The controls of a radio-controlled winch carrier stand on a shelf above the winch.

Datum: rear mounting plane x = 0, centreline y = 0, shelf top z = 0; millimetres.
- Fixings: M8 at y = ±120, z = -33, on vertical seats at x = 0 and x = 354.5.
- Guards at y = ±212.
- Fuel tank's steel wall, on the left: x = 351 to 356, from y = 175 outward, top at z = -42.
- Control box: centre (231, 110); M6 at x ± 60, y = 130; plugs hang down along y = 66, x = 156 to 306.
- Receiver: centre (251, -125), cable down through the centre; M6 at x ± 32.
- Accumulator: centre (151, -115); M6 at y ± 22.
- Breather: M22 at (324, -62).
- Hoses pass through at (68, 0), a bundle within 90 x 140, and at (286, -10), one of 19 mm.

Load: 5 kg in all with 4 g shocks, about 200 N. Rain and vibration. 12 a year.

The seats face each other, so the shelf is one sheet with both ends folded down 50 mm. The flanges carry the four M8 holes and need no separate brackets.

The top spans 354.5 mm. A load of 200 N in its middle makes 17.7 N m. At 350 mm wide and 3 mm thick, less the plug window, the section modulus is about 480 mm³, which gives 37 MPa and roughly 1 mm of sag. Beside the larger hose window it is 39 MPa. Mild steel is enough. The width leaves 37 mm to each guard, but nothing to the fuel tank's wall: with a square corner, the lowest 8 mm of the front flange would meet its edge at y = 175, and paint or a weld slightly out of place would keep the shelf from going in. The front flange's lower left corner is therefore cut off at 45 degrees, 15 mm each way, which leaves 5 mm.

All openings are laser-cut in the flat: 100 x 150 for the hose bundle, 46 x 46 for the single hose and 190 x 28 for the row of plugs, all with rounded corners. The two hose windows leave room for rubber edge trim, so that the sheet doesn't chafe the hoses. Holes of 22.3 mm take the breather and the receiver's cable. The shelf is folded, then painted.

CAD program (OpenSCAD, mm):

```openscad
// Shelf, in the machine's coordinates: the brief's origin lies at x = 584, y = 0, z = 1078.

$fn = 96;
eps = 0.01;

// clearance holes
CLEAR_6 = 6.6;
CLEAR_8 = 9;
RIVET_NUT_HEAD = 1.5;
PANEL_HOLE = 22.3;  // for 22 mm controls
SHIELD_X = 547;
SHIELD_T = 6;
SHIELD_RIM_W = 30;
SHIELD_FRONT = SHIELD_X + SHIELD_T;
HOOD_REAR = 940;
WAIST_Z = 1060;
BAR = 30;
RAIL_Z = WAIST_Z - BAR / 2;
GUARD_X = SHIELD_FRONT + SHIELD_RIM_W + 1;
ENGINE_X = 1310;
ENGINE_SHAFT_L = 92;
PUMP_SHAFT_L = 43;
SPIDER_T = 20;
BELL_L = ENGINE_SHAFT_L + SPIDER_T + PUMP_SHAFT_L;
PUMP_L = 240;
GEAR_PUMP_X = ENGINE_X - BELL_L - PUMP_L - 45;
SHELF_Z = 1078;
SHELF_T = 3;
SHELF_Y = 175;
SHELF_DROP = 50;
SHELF_BOLT_Y = 120;
SHELF_CORNER = 15;  // cut off the front flange's lower left corner, which clears the fuel tank's wall
SHELF_REAR = GUARD_X;
SHELF_FRONT = HOOD_REAR - RIVET_NUT_HEAD;
SHELF_BEND = 4;  // inside radius
// middle; length, width, radius
HOSE_WINDOW = [[652, 0], [100, 150, 10]];
FEED_WINDOW = [[GEAR_PUMP_X, -10], [46, 46, 10]];
SOCKET_WINDOW = [[815, 66], [190, 28, 10]];
RECEIVER_AT = [835, -125];
ACCUMULATOR_AT = [735, -115];
RECEIVER_SCREWS = [[-32, 0], [32, 0]];
ACCUMULATOR_SCREWS = [[0, -22], [0, 22]];
BREATHER_AT = [908, -62];
BOX_AT = [815, 110];
BOX_SCREWS = [[-60, 20], [60, 20]];

// A rectangle from x0 to x1 and from bottom to top, its upper corners rounded by r.
module arch(x0, x1, bottom, top, r) {
    hull() {
        translate([x0, bottom]) square([x1 - x0, 1]);
        for (x = [x0 + r, x1 - r])
            translate([x, top - r]) circle(r);
    }
}

// The section of the bent sheet, x ahead and y up.
module section() {
    bottom = SHELF_Z - SHELF_DROP;
    difference() {
        arch(SHELF_REAR, SHELF_FRONT, bottom, SHELF_Z, SHELF_BEND + SHELF_T);
        arch(SHELF_REAR + SHELF_T, SHELF_FRONT - SHELF_T, bottom - eps, SHELF_Z - SHELF_T, SHELF_BEND);
    }
}

module window(place) {
    size = place[1];
    r = size[2];
    translate(place[0])
        offset(r) square([size[0] - 2 * r, size[1] - 2 * r], center = true);
}

// Holes of diameter d around a centre.
module holes(d, centre, points = [[0, 0]]) {
    for (p = points)
        translate(centre + p) circle(d = d);
}

module corner_cut() {
    z = SHELF_Z - SHELF_DROP;
    translate([SHELF_FRONT - SHELF_T - eps, 0, 0])
        rotate([90, 0, 90])
            linear_extrude(SHELF_T + 2 * eps)
                polygon([
                    [SHELF_Y - SHELF_CORNER - eps, z - eps],
                    [SHELF_Y + eps, z - eps],
                    [SHELF_Y + eps, z + SHELF_CORNER + eps]
                ]);
}

module shelf() {
    difference() {
        rotate([90, 0, 0])
            linear_extrude(2 * SHELF_Y, center = true) section();

        corner_cut();

        // windows and holes in the top
        translate([0, 0, SHELF_Z - SHELF_T - eps])
            linear_extrude(SHELF_T + 2 * eps) {
                for (place = [HOSE_WINDOW, FEED_WINDOW, SOCKET_WINDOW])
                    window(place);
                holes(CLEAR_6, RECEIVER_AT, RECEIVER_SCREWS);
                holes(CLEAR_6, ACCUMULATOR_AT, ACCUMULATOR_SCREWS);
                holes(CLEAR_6, BOX_AT, BOX_SCREWS);
                holes(PANEL_HOLE, RECEIVER_AT);
                holes(PANEL_HOLE, BREATHER_AT);
            }

        // bolt holes through both flanges
        for (y = [-SHELF_BOLT_Y, SHELF_BOLT_Y])
            translate([SHELF_REAR - eps, y, RAIL_Z])
                rotate([0, 90, 0])
                    cylinder(d = CLEAR_8, h = SHELF_FRONT - SHELF_REAR + 2 * eps);
    }
}

shelf();
```
